A 6204 ball bearing runs under a rail and keeps a carriage from lifting. It sits on a 20 mm axle against a head 26 mm in diameter. From that head to the axle's shoulder is 29 mm, and the bearing takes up 14 mm of it. A steel shim, 30 mm outside and 17 mm inside, lies at the shoulder.

Something has to fill the rest of the axle so that the bearing can't drift off the rail. It may touch the bearing's inner ring, which is 28.6 mm across, but never the outer one. The side load is small; the rail's force goes straight into the axle. Sawdust is everywhere. It must slide on by hand when a bearing is changed. 120 a year.

What is left of the axle is 29 - 14 = 15 mm, so a plain sleeve of that length keeps the bearing against the head.

The outside diameter is the free choice. At 26 mm it matches the axle's head, so the inner ring is held alike on both sides. The edge stays 1.3 mm inside the ring's 28.6 mm and can't rub on the outer race. It also lands fully on the 30 mm shim.

The bore is 20.25 mm. A quarter of a millimetre lets it slide over the axle by hand, even with some dirt on it, and it needs no closer fit because it carries no radial load.

I turn it from free-cutting steel bar, bore and both faces in one clamping so that the ends are square, and zinc plate it against damp.

The part in OpenSCAD (millimetres):

```openscad
// Roller sleeve.

$fn = 96;

AXLE_D = 20;
AXLE_L = 29;
AXLE_HEAD = [26, 6];
BEARING_6204 = [20, 28.6, 47, 14];

eps = 0.01;

bore = AXLE_D + 0.25;
d = AXLE_HEAD[0];
length = AXLE_L - BEARING_6204[3];

module ring(bore, d, z0, z1) {
    translate([0, 0, z0])
        difference() {
            cylinder(d = d, h = z1 - z0);
            translate([0, 0, -eps])
                cylinder(d = bore, h = z1 - z0 + 2 * eps);
        }
}

ring(bore, d, 0, length);
```
